Current for a small motor enters through two of these, from a car plug that fits tabs 2.8 mm wide and 0.8 mm thick. Heights are from the top of the plastic card that carries the part. The card is 1.5 mm thick with a pedestal 3 mm high, and a slot of 0.8 x 3 mm runs through both. A plastic roof has its underside at 12.8 and its top at 14.8, with a slot of 1 x 3 mm, and the tab must stand 7.5 mm above it. Leads are joined to the part between pedestal and roof. Each one carries 15 A for some seconds at a stall, and is pushed or pulled with 50 N as the plug goes on or off. 400,000 are needed a year.

A flat blank does it all, without a bend. Brass C260 strip, 0.8 mm thick, is already the tab's thickness. It conducts well and takes tin and solder. The tab's 2.24 mm² carries 15 A at 6.7 A/mm², which is acceptable for seconds.

Between pedestal and roof the blank widens to 4.4 mm. This body gives room for the leads, and its shoulders take the plug's forces: a push goes into the pedestal, and a pull into the roof, once the ears below have let the part rise 0.1 mm. On either one, 50 N bears on (4.4 − 3) x 0.8 = 1.1 mm², about 45 MPa, so the shoulders should not be narrower.

The upper shoulders stop 0.1 mm short of the roof, so that the roof can close freely. Below, a tail 2.96 mm wide passes through the slot, and its ears are splayed to 4 mm under the card, which holds the part while the leads are joined. The ears also take a pull first: 50 N on (4 − 3) x 0.8 = 0.8 mm² is about 63 MPa, which the card's PBT-GF30 bears, and should they give, the roof stops the part. The tab's tip is bevelled to lead into the plug.

The model, in FreeCAD:

```python
"""Terminal."""

import FreeCAD as App
import Part
from FreeCAD import Vector

CAN_L = 70
CAN_Z = 38
KEY_H = 6
CAP_Z = CAN_Z + CAN_L
CAP_H = 4
CAP_ROOF = 2
BLADE_W = 2.8
BLADE_T = 0.8
BLADE_H = 7.5
BRUSH_W = 4.5
CARD_Z = CAP_Z - KEY_H - BRUSH_W - 0.3
CARD_T = 1.5
TERMINAL_W, TAIL_W, TAIL_L, PEDESTAL_SIZE = 4.4, 3, 1.8, (2.6, 5.2, 3)


def terminal_outline(splay=0.0):
    """The flat terminal, (across, up); 0 is the card's top. Its body stands between the pedestal and the cap's roof, which take the plug's push and pull;
    the tail's ears are splayed under the card."""
    tab, body, tail = BLADE_W / 2, TERMINAL_W / 2, TAIL_W / 2
    foot, roof, top = PEDESTAL_SIZE[2], CAP_Z + CAP_ROOF - CARD_Z - 0.1, CAP_Z + CAP_H + BLADE_H - CARD_Z
    side = [(tail + splay - 0.4, 1.1 * splay - CARD_T - TAIL_L), (tail + splay, 1.1 * splay + 0.6 - CARD_T - TAIL_L), (tail + splay, -CARD_T), (tail - 0.02, -CARD_T),
            (tail - 0.02, foot), (body, foot), (body, roof), (tab, roof), (tab, top - 1), (tab - 0.6, top)]
    return side + [(-u, v) for u, v in reversed(side)]


splay = 0.5

points = [Vector(-BLADE_T / 2, u, v) for u, v in terminal_outline(splay)]
profile = Part.Face(Part.makePolygon(points + points[:1]))
terminal = profile.extrude(Vector(BLADE_T, 0, 0))

result = terminal
Part.show(result)
```
